Where the water pipe meets the rear wall of a robot's hull, rain and hose spray must stay out. The pipe's own pressure is sealed elsewhere. This seal lies between the wall's inner face and the pipe's flange.

Everything is centred on the pipe. The flange is 120 mm across, with six M6 threads on a 102 mm circle. A spigot of 75.85 mm passes through. The wall has an 81 mm hole and six 11 mm holes on the same circle, because the welded pipe may end up 2.5 mm off centre in any direction. Outside, the hose inlet's flange, also 120 mm across and centred on the pipe, covers these holes; it and its six screws are set in sealant.

Along the pipe the gap is 3.2 mm as designed, but welding moves it: allow for 2.4 to 4 mm. The pipe goes in blind, with the seal already on its flange. Water, some foam agent, −10 to 70 °C. One per robot, 60 a year.

The gap varies more than one rubber sheet can follow, so the gasket is picked at assembly. The standard one is 4 mm, squeezed a fifth to 3.2 mm; sheets of 3 and 5 mm cover 2.4 and 4 mm with the same squeeze.

EPDM suits water and weather over this range. Sixty a year don't pay for a cutting die, so it is laser-cut from sheet.

The outside matches the flange at 120 mm, which makes it easy to place when gluing. The bore is 77 mm, just clear of the spigot. It is kept that small because the wall's hole can sit 2.5 mm off: the ring of wall between its centre hole and its screw holes is 5 mm wide, and at the worst offset the rubber still covers 4.5 mm of it. Six holes of 6.6 mm let the M6 screws pass.

The weak spot lies outside the screw holes. There the rubber covers 3.5 mm of wall, and at the worst offset only 1 mm, which is too little to rely on. So the wall's six screw holes must be filled with sealant before the inlet goes on.

The part in CadQuery (millimetres):

```python
"""Tail gasket."""

import cadquery as cq

CLEAR = {3: 3.4, 4: 4.5, 5: 5.5, 6: 6.6, 8: 9, 10: 11, 12: 13.5}  # ISO 273, medium

SEAL_D = 76
INLET_FLANGE = 120
INLET_CIRCLE = 102
INLET_SCREWS = 6
TAIL_GASKET_T = 4


result = (
    cq.Workplane("XY")
    .circle(INLET_FLANGE / 2)
    .circle((SEAL_D + 1) / 2)
    .extrude(TAIL_GASKET_T)
    .faces(">Z")
    .workplane(origin=(0, 0, TAIL_GASKET_T))
    .polarArray(INLET_CIRCLE / 2, 0, 360, INLET_SCREWS)
    .hole(CLEAR[6])
)
```
